All control modules and drives of a cabinet, about 130 kg with their centre some 150 mm in front, hang on this plate, and a fitter must be able to place them in steps of 50 mm. It stands on two frame members 537 to 597 mm either side of the middle, under a clear height of 1696, and is held by M6 screws into six brackets at x = ±500, 173, 973 and 1573 above those members; the rear uprights begin 19 mm behind its front face. Modules have four hooks, 11 high, cut for a plate 3 mm thick, and are locked by M5 screws; two neighbours may share a column of holes. The brackets lie flat on the plate's back, from 488 to 555 mm either side of the middle and 37 mm above and below their screws. Three earth wires end on the plate under M5 screws, one of them from the cabinet's earth bar.

The hooks fix the thickness at 3 mm. I use galvanised steel, as the plate earths the modules through bare metal. It is 1190 x 1680, so it can be carried in 8 mm clear above and below; it weighs about 45 kg.

The grid has 24 columns and 33 rows of 12 mm square holes. Their width leaves room for the walls of two neighbouring modules. Between the columns lie 4.2 pilot holes, and the 18 that are used are tapped M5. So many equal holes suit a turret punch. The brackets shut 12 of the squares, at x = ±525 in the two rows next to each bracket's screw, and the 24 pilot holes beside them. A module whose hook or screw would fall there must hang a step higher or lower.

Both sides are folded back by 17 mm, which stiffens the plate in height and stays 2 mm clear of the uprights. The load's tilt is 130 x 9.81 x 0.15 = 191 N m. Over the 1.4 m between the lowest and highest screws that is 137 N, or 68 N for each upper screw.

CAD program (CadQuery, mm):

```python
"""Grid plate."""

import math
import cadquery as cq

WIDTH = 1200
PLINTH_H = 200
FRAME_H = 1796
INSET = 3  # of a frame from the edge of its bay
MID = PLINTH_H + FRAME_H / 2
BEND_R = 3  # inside radius
POST_W = 42
MEMBER_H = 50
PILOT = 4.2
PLATE_T = 3
PLATE_H = 1680
PLATE_EDGE = 5
PLATE_LIP = 17
PLATE_MID = PLINTH_H + MEMBER_H + PLATE_H / 2
GRID, GRID_HOLE = 50, 12
GRID_ROWS = range(300, 1901, GRID)
PLATE_BRACKETS, BRACKET_REACH = (-675, 125, 725), 55
STATION_STEP = 150  # the second I/O station and its terminal module repeat the first
MODULE_LOCKS = {
    "Control": (-150, 1350),
    "Contactor": (-100, 1200),
    "Station": (50, 1900),
    "Terminal": (50, 1200),
    "Supply": (550, 1900),
    "Inverter": (550, 1350),
    "Starter": (550, 1300),
    "Interface": (300, 1150),
}
DRIVE_BASE_SCREWS = [(-500, 350), (350, 350), (-500, 550), (-500, 950), (-450, 950)]
PLATE_EARTHS = [(-350, 300), (-550, 300), (-550, 1100)]
BOTH = (-1, 1)


def row(reach, pitch, between=False):
    """Places at even pitch within reach of the middle: through it, or halfway between those."""
    count = int(reach // pitch) + 1
    return [at for k in range(-count, count + 1) if abs(at := (k + 0.5 * between) * pitch) <= reach]


def about(at, points):
    return [(at[0] + x, at[1] + y) for x, y in points]


def on_plate(points):
    """Points at their height above the floor, from the middle of the plate."""
    return about((0, -PLATE_MID), points)


LOCKS = list(MODULE_LOCKS.values()) + about((STATION_STEP, 0), [MODULE_LOCKS[name] for name in ("Station", "Terminal")])
GRID_THREADS = LOCKS + DRIVE_BASE_SCREWS + PLATE_EARTHS  # the pilot holes that modules and earth lugs use are tapped M5

grid_reach = WIDTH / 2 - 20
squares = [(x, y) for x in row(grid_reach, GRID, True) for y in GRID_ROWS]
pilots = [(x, y) for x in row(grid_reach, GRID) for y in GRID_ROWS]
threads = [p for p in pilots if p in GRID_THREADS]
plain = [p for p in pilots if p not in GRID_THREADS]

screw_x = WIDTH / 2 - INSET - POST_W - BRACKET_REACH
plate_screws = [(s * screw_x, MID + y) for s in BOTH for y in PLATE_BRACKETS]

reach = WIDTH / 2 - PLATE_EDGE
flat = reach - 3 * PLATE_T

# The flat sheet with its openings
sheet = (
    cq.Workplane("XY")
    .rect(2 * flat, PLATE_H)
    .pushPoints(on_plate(squares))
    .rect(GRID_HOLE, GRID_HOLE)
    .pushPoints(on_plate(plain))
    .circle(PILOT / 2)
    .pushPoints(on_plate(threads))
    .circle(5 / 2)
    .pushPoints(on_plate(plate_screws))
    .circle(3.5)
    .extrude(-PLATE_T)
)

# The sides, folded back
outer_r = BEND_R + PLATE_T
bend_x, bend_z = reach - outer_r, -outer_r
diagonal = math.sqrt(0.5)
lip = (
    cq.Workplane("XZ", origin=(0, PLATE_H / 2, 0))
    .moveTo(flat, 0)
    .lineTo(bend_x, 0)
    .threePointArc((bend_x + outer_r * diagonal, bend_z + outer_r * diagonal), (reach, bend_z))
    .lineTo(reach, -PLATE_LIP)
    .lineTo(reach - PLATE_T, -PLATE_LIP)
    .lineTo(reach - PLATE_T, bend_z)
    .threePointArc((bend_x + BEND_R * diagonal, bend_z + BEND_R * diagonal), (bend_x, -PLATE_T))
    .lineTo(flat, -PLATE_T)
    .close()
    .extrude(PLATE_H)
)

result = sheet.union(lip).union(lip.mirror("YZ"))
```
